This shaft drives one wheel of a 68 kg indoor robot. Two a year.

Measure from the inner face of the inner bearing. The two 6202 bearings (bore 15, width 11) start at 0 and 64 mm. A chain sprocket, bore 16 and 25 mm long, sits from 21 to 46. The wheel's hub, bore 15 and 40 mm long, runs from 93 to 133, with the tyre's middle at 119. Sprocket and hub both have keyways for 5 x 5 keys. Loose sleeves fill the gaps from 46 to 64 and from 75 to 93. The wheel must come off from outside with one tool.

At worst the motor puts 14 Nm through it. The chain then pulls 700 N at 43 mm, and with the robot about to tip one tyre carries 424 N.

The tyre overhangs the outer bearing's middle by 49.5 mm. That bends the shaft by 424 × 0.0495 = 21 Nm, or 63 MPa at 15 mm diameter, and 14 Nm of torque adds 21 MPa of shear. C45 carries that easily, so the bearings' bore can set the diameter.

I turn both 15 k6 journals in one chucking, so they run true to each other. A 20 mm collar from 11 to 21 mm is the shoulder. Sprocket, sleeves, outer bearing and wheel stack against it, and one M6 screw in the outer end clamps them all. The shaft is 132 mm long, 1 mm short of the hub's face, so that the washer presses on the hub.

Two keyseats, 18 mm long and 3 mm deep, are milled on the same side. At 14 Nm the wheel's key sees 1,870 N on about 26 mm², or 72 MPa. The finished shaft is blackened.

CAD program (FreeCAD, mm):

```python
"""Axle."""

import FreeCAD as App
import Part
from FreeCAD import Vector

HEAVY = 4
SLIP = 0.03  # off a shaft that slides in
TIGHT = 0.01  # on a bearing's journal, k6
EASE = 0.5
CHEEK_XS = (66, 149)
WHEEL_BEARING = (15, 35, 11, 21.4, 22)  # 6202, sealed: bore, outside, width, and where the two rings part
HOUSING_FLOOR = 2
BEARING_XS = (CHEEK_XS[0] + HEAVY + HOUSING_FLOOR, CHEEK_XS[1] - HOUSING_FLOOR - WHEEL_BEARING[2])
COLLAR_D, COLLAR_L, SPACER_L, HUB_L = 20, 10, 18, 40
SPROCKET_BORE = 16
SPROCKET_L = 25
SPROCKET_X = BEARING_XS[0] + WHEEL_BEARING[2] + COLLAR_L
HUB_X = BEARING_XS[1] + WHEEL_BEARING[2] + SPACER_L
KEY, KEY_DEPTH, KEY_L = 5, 3, 18  # DIN 6885 A
AXLE_L, AXLE_TAP = HUB_X + HUB_L - 1 - BEARING_XS[0], 16
AXLE_KEYS = [(SPROCKET_X + SPROCKET_L / 2 - BEARING_XS[0], SPROCKET_BORE), (HUB_X + HUB_L / 2 - 6 - BEARING_XS[0], WHEEL_BEARING[0])]  # middle, shaft


def turned(outline):
    """A round piece about z, from its half section as (diameter, z)."""
    points = [Vector(d / 2, 0, z) for d, z in outline]
    section = Part.Face(Part.makePolygon(points + points[:1]))
    return section.revolve(Vector(0, 0, 0), Vector(0, 0, 1), 360)


def rod(d, z0, z1):
    return Part.makeCylinder(d / 2, z1 - z0, Vector(0, 0, z0))


JOURNAL, COLLAR_END, OUTER_SEAT_END = WHEEL_BEARING[0] + TIGHT, SPROCKET_X - BEARING_XS[0], BEARING_XS[1] + WHEEL_BEARING[2] - BEARING_XS[0]
WHEEL_SEAT, SPROCKET_SEAT = WHEEL_BEARING[0] - SLIP, SPROCKET_BORE - SLIP
AXLE_LONG_END = [
    (WHEEL_SEAT - 2 * EASE, AXLE_L), (WHEEL_SEAT, AXLE_L - EASE), (WHEEL_SEAT, OUTER_SEAT_END + 2),
    (JOURNAL, OUTER_SEAT_END + 1), (JOURNAL, COLLAR_END + SPROCKET_L - 1),
    (SPROCKET_SEAT, COLLAR_END + SPROCKET_L - 2), (SPROCKET_SEAT, COLLAR_END), (COLLAR_D, COLLAR_END)]
AXLE_SHORT_END = [(JOURNAL - 2 * EASE, 0), (JOURNAL, EASE), (JOURNAL, WHEEL_BEARING[2]), (COLLAR_D, WHEEL_BEARING[2])]


def keyseat(z, d):
    """A seat for a DIN 6885 A key on the +x side of a shaft."""
    x, r = d / 2 - KEY_DEPTH, KEY / 2
    low, high = z - KEY_L / 2 + r, z + KEY_L / 2 - r
    seat = Part.Wire([
        Part.LineSegment(Vector(x, r, low), Vector(x, r, high)).toShape(),
        Part.Arc(Vector(x, r, high), Vector(x, 0, high + r), Vector(x, -r, high)).toShape(),
        Part.LineSegment(Vector(x, -r, high), Vector(x, -r, low)).toShape(),
        Part.Arc(Vector(x, -r, low), Vector(x, 0, low - r), Vector(x, r, low)).toShape(),
    ])
    return Part.Face(seat).extrude(Vector(KEY, 0, 0))


# journals 15 k6
axle = turned([(0, AXLE_L), *AXLE_LONG_END, *AXLE_SHORT_END[::-1], (0, 0)])
for z, d in AXLE_KEYS:
    axle = axle.cut(keyseat(z, d))
axle = axle.cut(rod(6, AXLE_L - AXLE_TAP, AXLE_L))
axle = axle.cut(rod(5, AXLE_L - AXLE_TAP - 4, AXLE_L))

result = axle
Part.show(result)
```
